Design the arm that carries a light film flag on a fighting robot. Opponents will ram it: pushed 50 mm back at the tip, it must spring upright again.

Datum: the pivot's axis, in the plane of the arm's front face; up is along the raised arm.
- A gear holds the root. Its 6.5 mm boss passes through the arm, a 10.4 mm flange lies in front, and two ribs, 4.2 mm apart, stand from 5.8 to 8.3 mm up.
- A wall lies 1.1 mm behind the datum plane, up to 8.5 mm.
- A second arm turns the other way on an axis 11 mm to the side, in the same plane.
- The flag is bonded to the front face by a flat strip 6 mm wide, from 51 to 153 mm up. It leans 6° forward from the root's plane.

A small servo swings it through 90° in 0.2 s, so keep it light. 400 a year.

The arm should bend and come back, so it is spring steel, laser cut from hardened strip. At 4 x 0.8 mm it weighs about 3.6 g. With 127 mm free above the ribs, 50 mm at the tip gives 3 x 206,000 x 0.8 x 50 / (2 x 127²) = 770 MPa, within reach of hardened strip. The flag will stiffen the upper part and raise that, so it needs a ramming test.

The 0.8 mm thickness also leaves 0.3 mm to the wall behind.

The root is an eye round the boss, 10.4 mm outside and 6.7 mm inside. It gives the bond some area and still clears the neighbouring eye by 0.6 mm. The 4 mm shank fits between the ribs.

The forward lean is bent in at 10.5 mm, just above the wall, with an inner radius of 4 mm, five times the thickness. The arm ends at 135 mm, which leaves over 80 mm to bond the flag. The tip's corners are rounded. Paint covers all but the eye.

The part in CadQuery (millimetres):

```python
"""Flag arm. Origin on the pivot's axis, in the plane of the front face; it points up."""

from math import cos, radians, sin, tan
import cadquery as cq

NECK_TOP = 8.3
SOCKET_PLAY = 0.1
JOURNAL_D = 6.5
ARM_W, ARM_T, ARM_L, ARM_TIP_R = 4, 0.8, 135, 1.5
EYE_D, EYE_R = 10.4, 1  # the root is an eye round the gear's boss, between the flange in front and the wall behind
ARM_KNEE, ARM_SET, ARM_BEND_R = 10.5, 6, 4  # bent forward just above the wall


def arm_root():
    """The eye, and the shank up to the top of the gear's ribs."""
    shank = cq.Workplane("XZ").center(0, NECK_TOP / 2).rect(ARM_W, NECK_TOP).extrude(-ARM_T)
    bore = cq.Workplane("XZ").circle(JOURNAL_D / 2 + SOCKET_PLAY).extrude(-ARM_T)
    return (
        cq.Workplane("XZ")
        .circle(EYE_D / 2)
        .extrude(-ARM_T)
        .union(shank)
        .edges("|Y")
        .filter(lambda e: 1 < e.Center().z < EYE_D / 2)
        .fillet(EYE_R)
        .cut(bore)
    )


lean, length = radians(ARM_SET), ARM_L - ARM_KNEE
tip = (-length * sin(lean), ARM_KNEE + length * cos(lean))
knees = [(0, ARM_KNEE), (ARM_T, ARM_KNEE + ARM_T * tan(lean / 2))]
arm = (
    cq.Workplane("YZ")
    .polyline([
        (0, NECK_TOP),
        (ARM_T, NECK_TOP),
        knees[1],
        (tip[0] + ARM_T * cos(lean), tip[1] + ARM_T * sin(lean)),
        tip,
        knees[0],
    ])
    .close()
    .extrude(ARM_W / 2, both=True)
)
for knee, radius in zip(knees, (ARM_BEND_R, ARM_BEND_R + ARM_T)):
    arm = arm.edges(cq.selectors.NearestToPointSelector((0, *knee))).fillet(radius)
arm = (
    arm.edges()
    .filter(lambda e: e.Center().z > tip[1] - 1 and e.Length() < ARM_W / 2)
    .fillet(ARM_TIP_R)
    .union(arm_root())
)

result = arm
```
